The user lifts this tray out of a robot vacuum's dustbin to wash or change its filters: a loose mesh of 125 × 42 × 0.5 mm, then foam of 3 mm and a pleated filter of 7 mm, both 126 × 43 mm and a push fit. It stands in a well that measures 131.7 × 48.7 mm at its floor, widens slightly upward and is open below over 128 × 45 mm; air rises through it at up to 1 kPa and leaves through a 104 mm wide port in one long side, 12.1 to 17.3 mm above the well's floor, while a hinged cover closes the well at 20.5 mm. Under the cover runs a lip, 125.4 × 42.4 mm inside, that reaches down to 17.5 mm, and two legs reach down to 11.9 mm and hold the filters against the air. A foam seal, 3 mm thick, goes round the tray and holds it by friction, and 200,000 trays are needed a year.

Air must pass through the filters and never round them. So the tray has a continuous wall, 125.2 × 42.2 mm inside at its foot, which squeezes the foam and the pleated filter by 0.8 mm there and, as its draft widens it, by 0.6 mm at their top. Only below the lips does it lean inward, and there it squeezes their length by about 1 mm at the top. Outside it a flange, 131.3 × 48.3 mm, carries the seal.

The floor is a 1.4 mm grid with bars 2 mm wide. It leaves about 4,350 of 5,280 mm² open, or 82%.

The long walls stop at 11.9 mm, level with the filters' top and just under the port. Only the ends rise higher. There a lip, 28 mm long, reaches 4 mm inward for a fingertip on each side, and stays 0.8 mm under the cover.

ABS stands washing and moulds cleanly. The grid is open under both lips, so the mould's core passes through and forms their undersides without slides.

CAD program (CadQuery, mm):

```python
"""Filter tray. Carries the three filters on a grid; fingers lift it by the lips on its tall ends, under which the filters are tucked.
Drawn where it lies in the robot: the well's floor is at z = 43.9, its middle at x = 0, y = 98.1, and the port is on the -y side."""

import cadquery as cq

DRAFT = 0.6
LID_Z = 66
FILTER_HALF, FILTER_Y, FILTER_Z = 66, (73.6, 122.6), 45.3
FILTER_MID = sum(FILTER_Y) / 2
TRAY_FLOOR, SEAL_INSET, TRAY_GRIP = 1.4, 2.1, 14

WELL_SIZE = (2 * FILTER_HALF, FILTER_Y[1] - FILTER_Y[0])
TRAY_INSET = SEAL_INSET + 1.3
MESH_T, FOAM_T, PLEATS_T = 0.5, 3, 7


def plane(z):
    return cq.Workplane("XY", origin=(0, FILTER_MID, z))


def filter_well(z, out=0):
    outline = cq.Sketch().rect(WELL_SIZE[0] + 2 * out, WELL_SIZE[1] + 2 * out).vertices().fillet(max(3 + out, 0.5))
    return plane(z).placeSketch(outline)


under, stack = FILTER_Z - TRAY_FLOOR, FILTER_Z + MESH_T + FOAM_T + PLEATS_T
bars, reach = (TRAY_INSET + 1 - FILTER_HALF, -43, 0, 43, FILTER_HALF - TRAY_INSET - 1), WELL_SIZE[1] / 2 - TRAY_INSET - 2
wall, top = FILTER_HALF - TRAY_INSET, LID_Z - 5

part = (
    filter_well(under, -0.35).extrude(TRAY_FLOOR)
    .union(filter_well(FILTER_Z, -SEAL_INSET).extrude(top - FILTER_Z, taper=DRAFT))
    .cut(filter_well(FILTER_Z, -TRAY_INSET).extrude(LID_Z - FILTER_Z, taper=-DRAFT))
    .cut(plane(stack).rect(2 * (FILTER_HALF - 8), 80).extrude(LID_Z - stack))
)

for a, b in zip(bars, bars[1:]):
    part = part.cut(
        plane(under)
        .pushPoints([((a + b) / 2, -(reach + 1) / 2), ((a + b) / 2, (reach + 1) / 2)])
        .rect(b - a - 2, reach - 1)
        .extrude(TRAY_FLOOR)
    )

# Under a lip of the tray: the mould's core passes here.
tray_windows = (
    plane(under)
    .pushPoints([(-(44 + wall) / 2, 0), ((44 + wall) / 2, 0)])
    .rect(wall - 44, 2 * TRAY_GRIP)
    .extrude(TRAY_FLOOR)
)

lip = (
    cq.Workplane("XZ", origin=(0, FILTER_MID - TRAY_GRIP, 0))
    .polyline([(wall, FILTER_Z), (wall + 0.6, FILTER_Z), (wall + 0.6, top), (wall - 0.3, top), (wall - 1.5, top + 2.6),
               (wall - 4, top + 2.6), (wall - 4, top + 1.3), (wall - 2.3, top + 1.3), (wall - 0.15, top - 3)])
    .close()
    .extrude(-2 * TRAY_GRIP)
)

result = part.cut(tray_windows).union(lip).union(lip.mirror("YZ"))
```
